We need the beam that carries the cross axis of a marking machine. Datum: x rearward from the rail's axis, y from mid-length.

- Two uprights below, 50 (x) by 10, centred at y ±126: M5 screws at x ±16, a 4 mm dowel at x 0.
- Rail on top, 252 long: seven M3 at 40 pitch. Two pressed 4 mm pins at x 9.5, y ±100 align it.
- NEMA 17 motor below, axis at x 59, y 110, shaft up.
- Idler axle, 6 mm stem, at x 56.9, y -118.6, adjustable 4 mm along y by an M3 screw from the near end, 5 mm under the top.
- M3 threads: sensor (27.5 and 34.5, 89); guard (57.6, at -95, 10 and 85); tray, from below (-1, at -90 and 10).
- A plugged lead passes near x 31, y 66.

Worst load: 100 N down, 215 mm ahead of the rail. 2,000 a year.

Twist governs here, not bending. The load puts 21.5 N m on the rail, half of it to each upright. In a plate 110 wide and 10 thick, 10.75 N m over 121 mm gives about 1.4 mrad. At 6 mm thick it would be 4.5 times as much, so 10 mm stays.

The material is 6061-T6 flat bar, sawn to 262 mm and faced on both sides. The width runs from the uprights' front edge to just behind the motor. Rail seat, pin holes, motor seat and screw holes are cut in one set-up, so the belt runs parallel to the rail.

The motor's pilot sits in a 22.1 mm bore with a lead-in. Its screws are sunk 3.5 mm from above, out of the belt's way. The idler stands in a slot 6.1 mm wide, and the tension screw's countersunk hole meets that slot from the end face. A slot 8 mm wide and 20 long passes the lead.

The model, in CadQuery:

```python
"""Cross beam. The rail's axis lies at x = 37 here, not at x = 0; y = 0 is mid-length and z = 0 the underside."""

import math
import cadquery as cq

BOTH = (-1, 1)
CLEAR = {3: 3.4, 4: 4.5, 5: 5.5, 6: 6.6}
COUNTERBORE = {3: (6, 3.5), 4: (8, 4), 5: (10, 5)}
COUNTERSINK = 2.24 * 3  # ISO 10642 M3
DOWEL_D = 4
DOWEL_SEAT = 3.97
LEAD_IN = 0.5
RAIL_W = 15
RAIL_PITCH = 40
RAIL_DATUM = (RAIL_W + DOWEL_D) / 2
MOTOR_PITCH = 31
MOTOR_SEAT = 22.1
MOTOR_HOLES = [(a * MOTOR_PITCH / 2, b * MOTOR_PITCH / 2) for a in BOTH for b in BOTH]
BELT_PITCH = 2
BELT_LAND = 0.26
BELT_TOOTH = 0.75
PULLEY_TEETH = 20
PULLEY_R = PULLEY_TEETH * BELT_PITCH / (2 * math.pi)
IDLER_D = 15
IDLER_R = IDLER_D / 2 + BELT_TOOTH + BELT_LAND
TENSION = 4
IDLER_SLOT = 6.1
TENSION_Z = 5  # below the belt's side of the plate
X_RAIL_X = 37
X_RAIL_HOLES = [RAIL_PITCH * k for k in range(-3, 4)]
X_RAIL_DATUMS = [(X_RAIL_X + RAIL_DATUM, s * 100) for s in BOTH]
UPRIGHT_W = 50
UPRIGHT_T = 10
UPRIGHT_PITCH = 32
BEAM_W, BEAM_L, BEAM_T = 110, 262, 10
BEAM_FRONT = X_RAIL_X - UPRIGHT_W / 2
UPRIGHTS = [(X_RAIL_X, s * (BEAM_L - UPRIGHT_T) / 2) for s in BOTH]
UPRIGHT_SCREWS = [(x + s * UPRIGHT_PITCH / 2, y) for x, y in UPRIGHTS for s in BOTH]
X_MOTOR, X_CENTRES = (96, 110), 228.6
X_IDLER = (X_MOTOR[0] + PULLEY_R - IDLER_R, X_MOTOR[1] - X_CENTRES)
X_SENSOR = (68, 100)
SENSOR_HOLES = [(11, s * 3.5) for s in BOTH]
X_SENSOR_SCREWS = [(X_SENSOR[0] + v, X_SENSOR[1] - u) for u, v in SENSOR_HOLES]
CABLE_SLOT_AT, CABLE_SLOT_L, CABLE_SLOT_W = (X_SENSOR[0], 66), 12, 8
SHELF_SCREWS = [(36, y) for y in (-90, 10)]
HOOD_POSTS = [(94.6, y) for y in (-95, 10, 85)]
BEAM_THREADS = [(X_RAIL_X, y) for y in X_RAIL_HOLES] + X_SENSOR_SCREWS + SHELF_SCREWS + HOOD_POSTS

beam = (
    cq.Workplane("XY", origin=(BEAM_FRONT, 0, 0))
    .box(BEAM_W, BEAM_L, BEAM_T, centered=(False, True, False))
    .faces(">Z")
    .workplane(origin=(0, 0, 0))
    .pushPoints([X_IDLER])
    .slot2D(TENSION + IDLER_SLOT, IDLER_SLOT, 90)
    .cutThruAll()
    .pushPoints([CABLE_SLOT_AT])
    .slot2D(CABLE_SLOT_L + CABLE_SLOT_W, CABLE_SLOT_W, 90)
    .cutThruAll()
)
for d, places in ((3, BEAM_THREADS), (CLEAR[5], UPRIGHT_SCREWS), (DOWEL_D, UPRIGHTS), (DOWEL_SEAT, X_RAIL_DATUMS)):
    beam = beam.pushPoints(places).hole(d)

beam = (
    beam.faces("<Z")
    .workplane(origin=(*X_MOTOR, 0))  # NEMA 17 face
    .cskHole(MOTOR_SEAT, MOTOR_SEAT + 2 * LEAD_IN, 90)
    .faces(">Z")
    .workplane(origin=(*X_MOTOR, BEAM_T))
    .pushPoints(MOTOR_HOLES)
    .cboreHole(CLEAR[3], *COUNTERBORE[3])
    .faces("<Y")
    .workplane(origin=(X_IDLER[0], -BEAM_L / 2, BEAM_T - TENSION_Z))  # the tension screw
    .cskHole(CLEAR[3], COUNTERSINK, 90, depth=X_IDLER[1] + BEAM_L / 2)
)

result = beam
```
